Fingers must be kept out of an open gear mesh on a slewing turret. Measure from the ring gear's axis and the flat steel pedestal under the gears: the ring gear is 294 mm over its teeth; the pinion's axis is 171 mm out, and the pinion is 60 mm over its teeth and stands, with its end bolt, up to 41 mm high. The turret's floor sweeps past 58 mm above the pedestal, which ends 240 mm out. Two switch pins sweep the same height more than 40° to either side of the pinion. Four openings in the floor, two of 180 x 66 mm and two of 140 x 170 mm, pass over the pinion. Slurry gets in and must wash out. We build 50 turrets a year.

The ring gear closes one side of the mesh, so the guard only has to wrap the other three. I make it a U from one strip of 2 mm S235, laser-cut, with two bends and its open side toward the ring. It is welded to the pedestal and painted.

Its outside is 96 mm wide and its back face lies 217 mm from the ring's axis. That leaves 16 mm beside the pinion and 14 mm behind it, so a little dried concrete does not jam the teeth. The ends stop 145 mm out, about 5 mm from the ring's tooth tips. At 54 mm high it leaves 4 mm under the moving floor, too little for a finger. But the openings in that floor let a hand through to the mesh from above, with the end bolt only 17 mm below them, so the U alone does not keep fingers out. I therefore ask the designer of the turret's floor for a dished cover of 1.5 mm steel sheet in each of the four, with its bottom level with the floor's underside and holes of at most 8 mm in it, which still let wash water through. The dish is 5 mm deep, like the floor, and 3 mm smaller all round than its opening; a flat cover on top would leave 9 mm over the U, enough for a fingertip. Its rim lies on 12 mm of floor and is held from above by four M4 x 6 screws in tapped holes, which end 0.5 mm short of the underside. It can thus be taken off to reach the end bolt. The model doesn't have these covers or their tapped holes yet. The turret must not turn under power until all four covers are on. The whole U stays within 20° of the pinion's direction, clear of the switch pins. It has no floor or roof, so a hose can flush the mesh.

CAD program (CadQuery, mm):

```python
"""Pinion guard."""

import cadquery as cq

RING_H = 56
SEAT_DEPTH = 2
PINION_GUARD = (145, 217, 48)
END_T = 2

front, rear, half = PINION_GUARD
height = RING_H - SEAT_DEPTH

inside = (
    cq.Workplane("XY", origin=(front, 0, 0))
    .box(rear - front - END_T, 2 * (half - END_T), height, centered=(False, True, False))
    .edges("|Z and >X")
    .fillet(END_T)
)

guard = (
    cq.Workplane("XY", origin=(front, 0, 0))
    .box(rear - front, 2 * half, height, centered=(False, True, False))
    .edges("|Z and >X")
    .fillet(2 * END_T)
    .cut(inside)
)

result = guard
```
